When a robot's arm swings too far back, it strikes two rubber buffers on a cross member. Behind each buffer we want something that keeps the thin wall from taking the blow alone.
- The cross member is a channel with two upright walls, 2.5 mm thick and 42.6 mm apart inside.
- Each buffer has an M4 stud 10 mm long, which enters through a hole in the rear wall.
- Opposite it, the front wall has an M4 clearance hole for a 10 mm screw.
- The buffers sit 8 mm either side of the middle, so two of these stand 16 mm apart.
- The arm's motor can press with about 310 N in all at stall.
- Two are needed a year.

A round rod across the channel, tapped at both ends, takes the stud on one side and a screw on the other. It is cut to the inner width, 42.6 mm, so it props the walls apart when both are tightened and shares the blow between them.

I take 5/16 inch 6061 bar, 7.94 mm, and only face and tap it. Two rods then fit side by side with 8 mm between them. Around the M4 thread the wall is 2 mm, and the least area is at the chamfered ends, where about 28 mm2 bears on the channel round its 4.3 mm hole, so half of 310 N gives 155 / 28 = 5.5 MPa. A swinging arm strikes harder than the motor presses at stall, but even ten times as much gives the rod 55 MPa, and 6061-T6 yields at about 240.

Stud and screw each reach 7.5 mm past the wall. The threads are 10 mm deep, so neither bottoms, and the two tap holes leave solid metal between them. Both ends have a 0.3 mm chamfer.

The part in FreeCAD (millimetres):

```python
"""Stop rod. It takes a buffer's stud, and shares the blow between both flanges of the cross member."""

import FreeCAD as App
import Part
from FreeCAD import Vector

TRIPOD_D = 6.35  # 1/4-20 UNC, not used in this part
PITCHES = {3: 0.5, 4: 0.7, TRIPOD_D: 1.27}
LEAD_IN = 0.3
CHANNEL = 47.625
WALL = 2.5
HALF = CHANNEL / 2
INSIDE = HALF - WALL
STANDOFF_D, STANDOFF_TAP = 7.938, 10


def tap_drill_depth(d, depth):
    return depth + 3.5 * PITCHES[d]


def tapped(shape, d, depth, start, direction):
    """A blind tapped hole in the shape, from start along direction."""
    shape = shape.cut(Part.makeCylinder(d / 2, depth, start, direction))
    return shape.cut(Part.makeCylinder((d - PITCHES[d]) / 2, tap_drill_depth(d, depth), start, direction))


STOP_ROD_LENGTH = 2 * INSIDE
d = STANDOFF_D
length = STOP_ROD_LENGTH

part = Part.makeCylinder(d / 2, length)
part = part.makeChamfer(LEAD_IN, [e for e in part.Edges if isinstance(e.Curve, Part.Circle)])
part = tapped(part, 4, STANDOFF_TAP, Vector(0, 0, length), Vector(0, 0, -1))
part = tapped(part, 4, STANDOFF_TAP, Vector(0, 0, 0), Vector(0, 0, 1))

result = part
Part.show(result)
```
